Design the plate that carries a belt-driven wafer shuttle on a clean-room microscope stage. Coordinates are x right and y rear of the optical axis.

The stage below ends at x = −155. It has hardened pads at (−146.5, 6.5), (141, −60) and (136, 58), and M3 threads at (−139.5, 6.5), (141, −53.5) and (143, 60), for levelling from above.

A 14 mm rail on y = 35 has ten M3 holes at 30 mm from x = −131. The belt, on y = −74, runs 0.5 mm above the plate and can sink 0.5 mm. Its 13 mm pulley, at x = −176, reaches 7 mm below the plate's face. The belt's clamp passes level with that face and presses a 4 mm pin at x = −117 with 24 N.

A 254 × 20 mm sensor board, centred on (−5, 59), is 5.6 mm high; its cover has 4.5 mm inside. Hand load: 100 N anywhere. Yearly: 100.

The plate must give the rail a flat seat, stay put under a hand and keep clear of a very low belt. I mill it from stretched 6061-T6 plate, which stays flat when pockets are cut in one side. It is 350 × 183 × 6 mm.

Jack screws in the plate stand on the three pads, and a levelling screw beside each pulls down. A 100 N hand on the front left corner acts 115 mm outside the line through two pads. It lifts the third, 114 mm inside, with 101 N. At 0.4 N·m an M3 screw pulls 0.4 / (0.2 × 0.003) = 670 N, so the joint stays closed.

The plate runs 45 mm past the stage's left edge, where the pulley can hang through a 15 mm well. A recess and a channel, both 1.5 mm deep, keep that much room under the clamp and under a belt that has sunk.

The board lies in a 3 mm pocket. Its sensors then rise 2.6 mm and clear the cover by 1.9 mm.

The model, in CadQuery:

```python
"""Shuttle plate."""

import math
import cadquery as cq


def grid(xs, ys):
    return [(x, y) for x in xs for y in ys]


def both(size, middle=0):
    return (middle - size, middle + size)


def row(count, pitch, middle=0):
    return [middle + (k - (count - 1) / 2) * pitch for k in range(count)]


def shifted(points, x, y):
    return [(u + x, v + y) for u, v in points]


CLEAR = {2: 2.4, 2.5: 2.9, 3: 3.4, 4: 4.5}
SUNK_HEAD = {2.5: 4.7, 3: 6.72}
DECK_T = 6
RIGHT = 150
DECK_LEFT, DECK_FRONT, DECK_REAR, DECK_R = -200, -99, 84, 5
# pockets: x0, x1, y0, y1, corner radius
RECESS, RECESS_DEEP, GROOVE = (-151, 146, -84.5, -12.5, 3.5), 1.5, (-113, 127, 2.5, 13, 5)
LEVEL_SCREWS = [(-139.5, 6.5, 0), (141, -53.5, RECESS_DEEP), (143, 60, 0)]  # x, y, depth of the seat
JACK_SCREWS = [(-146.5, 6.5), (141, -60), (136, 58)]
RAIL_Y = 35
RAIL_HOLES = row(10, 30, 4)
CHUCK_X = 206
STROKE = (-CHUCK_X, 2)  # from the steel stop under the objective to the buffer just past the hand-over place
BELT_Y = -74
PULLEY_X = -176
IDLER_X = 128
PULLEY_WELL = 15
BELT_WAY = (PULLEY_X - 3.5, RECESS[0] + 5, *both(7, BELT_Y), 3.5)  # clears the belt's edge from the pulley to the recess
LUG_PITCH = 43.8
LUG_ANGLE = 32.5
MOTOR_POSTS = [(PULLEY_X + r * math.cos(math.radians(LUG_ANGLE)), BELT_Y - r * math.sin(math.radians(LUG_ANGLE))) for r in both(LUG_PITCH / 2)]
IDLER_SLOTS = grid((-21, -10), [-15])
CLAMP_AT = (99, -58)
CLAMP_L = 16
STOP_D = 4
STOP_HOLE = 3.98
BUFFER_D = 6
STOP_AT = (CLAMP_AT[0] + STROKE[0] - (CLAMP_L + STOP_D) / 2, BELT_Y)
BUFFER_AT = (CLAMP_AT[0] + STROKE[1] + (CLAMP_L + BUFFER_D) / 2, BELT_Y)
BOX_POSTS = [(-170.5, 41), (-157.5, -35), (-194.5, -52)]  # for the folded sheet box over the motor, clear of its bends
PORT_AT = (-194.5, 19)
PORT_SCREWS = grid([0], both(7.5))
GUARD_POSTS = [(-156.5, -63), (140, -89)]
HOOD_SCREWS = grid([-194.5] + row(4, 82.5, 21), [81])
BOARD_SCREWS = [(-127, 52.5), (-5, 57), (117, 57)]
BOARD_POCKET, WIRE_WAY = (-187, 123, 48, 70, 3.5), (-187, -177, 32, 60, 3.5)
BOARD_DEEP = 3
BOX_TIE, DECK_EARTH = (-180, -28), (-162, 36)


def block(x0, x1, y0, y1, depth):
    """A block from the top face down."""
    return (
        cq.Workplane("XY")
        .moveTo((x0 + x1) / 2, (y0 + y1) / 2)
        .rect(x1 - x0, y1 - y0)
        .extrude(-depth)
    )


threads = {2: HOOD_SCREWS + BOARD_SCREWS, 2.5: BOX_POSTS + MOTOR_POSTS + GUARD_POSTS + [BOX_TIE, DECK_EARTH],
           3: grid(RAIL_HOLES, [RAIL_Y]) + JACK_SCREWS + [BUFFER_AT] + shifted(IDLER_SLOTS, IDLER_X, BELT_Y)}

plate = block(DECK_LEFT, RIGHT, DECK_FRONT, DECK_REAR, DECK_T).edges("|Z and >Y").fillet(DECK_R)

for (*sides, radius), depth in ((RECESS, RECESS_DEEP), (BELT_WAY, RECESS_DEEP), (GROOVE, RECESS_DEEP),
                                (BOARD_POCKET, BOARD_DEEP), (WIRE_WAY, BOARD_DEEP)):
    plate = plate.cut(block(*sides, depth).edges("|Z").fillet(radius))

holes = {**threads, CLEAR[3]: [(x, y) for x, y, _ in LEVEL_SCREWS],
         STOP_HOLE: [STOP_AT], PULLEY_WELL: [(PULLEY_X, BELT_Y)]}
for d, points in holes.items():
    plate = plate.copyWorkplane(cq.Workplane("XY")).pushPoints(points).hole(d)

# port screws, countersunk from below
underside = cq.Workplane(cq.Plane(origin=(*PORT_AT, -DECK_T), xDir=(1, 0, 0), normal=(0, 0, -1)))
plate = plate.copyWorkplane(underside).pushPoints(PORT_SCREWS).cskHole(CLEAR[3], SUNK_HEAD[3], 90)

result = plate
```
